A mains supply sits in a steel housing that is open at the right and on top, and needs a removable guard that also carries its fan. Datum is the foot of the housing's back, midway front to back. The housing is 83 mm deep in x, 292 wide in y and 252 high.

Its end walls have M4 threads at x 73: z 90 and 230 in front, 175 and 230 at the rear. Each has one more at x 33, z 237, under a notch 30 wide and 7 deep in its top edge. The fan is 120 square and 38 deep, with holes 105 apart, weighs 0.55 kg and turns at 2,350 rpm; it stands inside at z 180 and blows out to the right. Air must enter near the bottom. No 12 mm finger may get in. The case leaves room to x 91 and z 260.

One bent sheet closes both open sides: a wall at the right, a roof, and end flanges 24.75 deep that lap the housing's end walls. It is 1.5 mm aluminium, punched and bent. The wall's inner face lies at x 85, so that its bends clear the housing's edges by their 2 mm radius.

The fan needs no separate grille. A field of 15 x 12 square holes, 5 mm wide, lies over it, and one of 30 x 6 at z 50 lets air in. Both open 180 × 25 = 4,500 mm², and neither passes a finger.

At 2,350 / 60 = 39 turns a second, the fan's unbalance would sway a cover held only near its wall. Two tabs, 26 wide, therefore bend down from the roof to the threads at x 33 and tie it to the end walls near the stiff back. I estimate the sway then at about 70 Hz, to be checked in a run-up. The holes for the housing's screws are 5 mm, to allow for the bends between them; the fan's are 4.5 mm.

The part in CadQuery (millimetres):

```python
"""Supply cover. Shares the housing's origin. Its upper field is the fan's screen, its lower one the inlet."""

import cadquery as cq

T, BEND_R, NOTCH = 1.5, 2, 6  # sheet, inside radius, and how far flanges stop short of a corner
VENT, VENT_PITCH = 5, 7  # square perforations
CLEAR = {3: 3.4, 4: 4.5, 5: 5.5}
WIDE = {3: 3.7, 4: 5, 5: 6.5}  # where bends, welds or a long span lie between the screws
CAGE_D = 292
FAN_P = 105
FAN_HOLES = [(x * FAN_P / 2, y * FAN_P / 2) for x in (-1, 1) for y in (-1, 1)]
SUPPLY_D = 83
SUPPLY_H = 252
COVER_FLANGE, COVER_SCREW_X, COVER_FAN_Z, COVER_INLET_Z = 24, 73, 180, 50
ROOF_TAB = (26, 25)
ROOF_SCREW = (33, 237)
COVER_SCREW_Z = {-1: (90, 230), 1: (175, 230)}  # front and rear; a driver reaches the rear ones over the rim of the case's lower half
COVER_SCREWS = {side: [*[(COVER_SCREW_X, z) for z in heights], ROOF_SCREW] for side, heights in COVER_SCREW_Z.items()}
COVER_X = SUPPLY_D + BEND_R  # the supply cover's inner face


def block(low, high, bends, r):
    """A box between two corners, rounded along its bends."""
    size = [b - a for a, b in zip(low, high)]
    return cq.Workplane("XY", origin=low).box(*size, centered=False).edges(bends).fillet(r)


def vents(z, columns, rows):
    """A field of square vents through the cover's face, centred at height z."""
    return (
        cq.Workplane("YZ", origin=(COVER_X - T, 0, z))
        .rarray(VENT_PITCH, VENT_PITCH, columns, rows)
        .rect(VENT, VENT)
        .extrude(3 * T)
    )


x, y, top = COVER_X + T / 2, CAGE_D / 2, SUPPLY_H + T / 2

# face with its front and rear flanges
bends = "|Z and >X"
flanges = block(
    (x - COVER_FLANGE, -y - T, NOTCH), (COVER_X + T, y + T, SUPPLY_H - NOTCH), bends, BEND_R + T
).cut(block((0, -y, 0), (COVER_X, y, SUPPLY_H), bends, BEND_R))

# face and roof
bends = "|Y and >X and >Z"
width = CAGE_D - 2 * NOTCH + 2 * T
roof = block(
    (0, -width / 2, NOTCH), (COVER_X + T, width / 2, SUPPLY_H + T), bends, BEND_R + T
).cut(block((-T, -y, 0), (COVER_X, y, SUPPLY_H), bends, BEND_R))

# roof tabs
bends = "|X and >Z"
left, right = ROOF_SCREW[0] - ROOF_TAB[0] / 2, ROOF_SCREW[0] + ROOF_TAB[0] / 2
tabs = block(
    (left, -y - T, top - ROOF_TAB[1]), (right, y + T, SUPPLY_H + T), bends, BEND_R + T
).cut(block((left - T, -y, 0), (right + T, y, SUPPLY_H), bends, BEND_R))

cover = flanges.union(roof).union(tabs)

# fan screws
cover = cover.cut(
    cq.Workplane("YZ", origin=(COVER_X - T, 0, COVER_FAN_Z))
    .pushPoints(FAN_HOLES)
    .circle(CLEAR[4] / 2)
    .extrude(3 * T)
)

# cover screws
for side, places in COVER_SCREWS.items():
    cover = cover.cut(
        cq.Workplane("XZ", origin=(0, side * CAGE_D / 2, 0))
        .pushPoints(places)
        .circle(WIDE[4] / 2)
        .extrude(2 * T, both=True)
    )

cover = cover.cut(vents(COVER_FAN_Z, 15, 12)).cut(vents(COVER_INLET_Z, 30, 6))

result = cover
```
